- A rib inside the rear end of a UAV's long top hatch. It stiffens the thin lid and holds the front of its latch.
- Datum: height from the ground, width from the middle plane; station 934 mm from the nose.
- Lid: formed plastic sheet. Its inner face is 662 high in the middle and falls to about 638 at 136 out; follow the surface data.
- Latch: a barrel 10 mm across lies fore and aft on the middle plane at height 643. Another rib holds it 32 mm further aft.
- The lid swings down into an opening whose lip leaves 140 mm clear each side.
- Cargo below: nothing lower than 600.
- Air suction on the lid loads the barrel here with about 25 N.
- Quantity 60 a year. Rain and petrol vapour.

Two things share this rib: keeping the lid's curve and holding a barrel in line with a second rib. Neither needs much strength at 25 N, so 4 mm birch plywood is enough. It glues to the lid along its whole upper edge. The laser cuts curve and hole in one pass, which ties the latch's height to the lid's surface.

The rib is 272 mm wide. At 136 mm out each end passes the opening's lip with about 4 mm to spare as the lid swings down.

Its lower edge is straight, at height 629. That leaves 9 mm of wood under the 10.1 mm hole, so the barrel can't break out downward, and keeps the rib about 30 mm above the cargo limit. In the middle, where the lid is flattest, the rib is 33 mm tall. It runs down to about 9 mm at the ends. The plywood is sealed, because spilt petrol and rain reach this bay.

The part in CadQuery (millimetres):

```python
"""Hatch latch bow, drawn flat: x from the middle plane, y up from the ground, the middle of its thickness (station 934) on z = 0."""

import math
import cadquery as cq

BOND = 0.1  # bond line round ribs and frames
POD_ROWS = [(0, 0, 450, 450), (12, 22, 473, 426), (50, 49, 505, 398), (120, 86, 550, 374), (220, 123, 600, 356),
            (350, 153, 638, 346), (520, 174, 664, 342), (720, 184, 673, 341), (950, 187, 663, 343), (1200, 184, 641, 347),
            (1450, 171, 615, 354), (1650, 147, 597, 363), (1820, 120, 580, 373), (1900, 104, 570, 379), (1935, 92, 561, 386)]
POD_Z = 450
POD_WALL = 1.5
POD_FULL, POD_LEAN = 3.85, math.tan(math.radians(3))  # how square the section is above the parting; the raised tools' draft
HATCH_KNOB = (956, 643)
LATCH_BOW = (934, 629, 136)


def smooth(xs, ys, x):
    """A curve through the given values that never overshoots them."""
    steps = [b - a for a, b in zip(xs, xs[1:])]
    rates = [(b - a) / h for a, b, h in zip(ys, ys[1:], steps)]
    slopes = [rates[0], *(3 * (g + h) / ((g + 2 * h) / p + (2 * g + h) / q) if p * q > 0 else 0 for p, q, g, h in zip(rates, rates[1:], steps, steps[1:])), rates[-1]]
    k = min(max(sum(v <= x for v in xs) - 1, 0), len(steps) - 1)
    t, h = (x - xs[k]) / steps[k], steps[k]
    return (1 + 2 * t) * (1 - t) ** 2 * ys[k] + t * (1 - t) ** 2 * h * slopes[k] + t * t * (3 - 2 * t) * ys[k + 1] + t * t * (t - 1) * h * slopes[k + 1]


def spread(a, b, count):
    return [a + (b - a) * k / (count - 1) for k in range(count)]


def fullness(angle, n):
    c, s = math.cos(angle), math.sin(angle)
    r = (abs(c) ** n + abs(s) ** n) ** (-1 / n)
    return r * c, r * s


def inside(surface, y, angle, inset, start):
    """The point at station y that lies inset under a surface."""
    def under(v):
        normal = (surface(v, angle + 1e-3) - surface(v, angle - 1e-3)).cross(surface(v + 1e-3, angle) - surface(v, angle)).normalized()
        middle = (surface(v, 0) + surface(v, math.pi)) * 0.5
        return surface(v, angle) + normal * (inset if normal.dot(middle - surface(v, angle)) > 0 else -inset)
    v = y
    for _ in range(3):
        v = max(v + y - under(v).y, start + 0.02)
    p = under(v)
    return cq.Vector(p.x, y, p.z)


def pod_row(y):
    """The sizes between two rows; the first row is a round point."""
    stations = [math.sqrt(r[0]) for r in POD_ROWS]
    return [smooth(stations, [r[i] for r in POD_ROWS], math.sqrt(max(y, 0))) for i in (1, 2, 3)]


def pod_point(y, angle, inset):
    """A point of the pod's upper half; the angle runs from the port rim over the crown."""
    def surface(v, a):
        half, top, _ = pod_row(v)
        c, s = fullness(a, POD_FULL - (POD_FULL - 2) * math.exp(-v / 200))
        rise = (top - POD_Z) * s
        return cq.Vector((half - POD_LEAN * rise) * c, v, POD_Z + rise)
    p = inside(surface, y, angle, inset, 0)
    return p if 0 < angle < math.pi else cq.Vector(p.x, y, POD_Z)


def pod_outline(station):
    """What fits inside the upper shell over a frame's whole thickness, as (x, z)."""
    y, thickness = station
    def tighter(angle):
        p = min((pod_point(y + k * thickness / 2, angle, POD_WALL + BOND) for k in (1, -1)), key=lambda p: math.hypot(p.x, p.z - POD_Z))
        return p.x, p.z
    return [tighter(a) for a in spread(0, math.pi, 25)]


BOW_PLY = 4


def lid_bow(y, foot, half, hole, d):
    """A rib inside a hatch, with its latch hole."""
    upper = pod_outline((y, BOW_PLY))
    window = cq.Workplane("XY").box(2 * half, 700 - foot, 2 * BOW_PLY).translate((0, (foot + 700) / 2, 0))
    return (
        cq.Workplane("XY")
        .spline(upper, parameters=list(range(len(upper))))
        .close()
        .moveTo(*hole)
        .circle(d / 2)
        .extrude(BOW_PLY / 2)
        .intersect(window)
        .mirror("XY", union=True)
    )


result = lid_bow(*LATCH_BOW, (0, HATCH_KNOB[1]), 10.1)
```
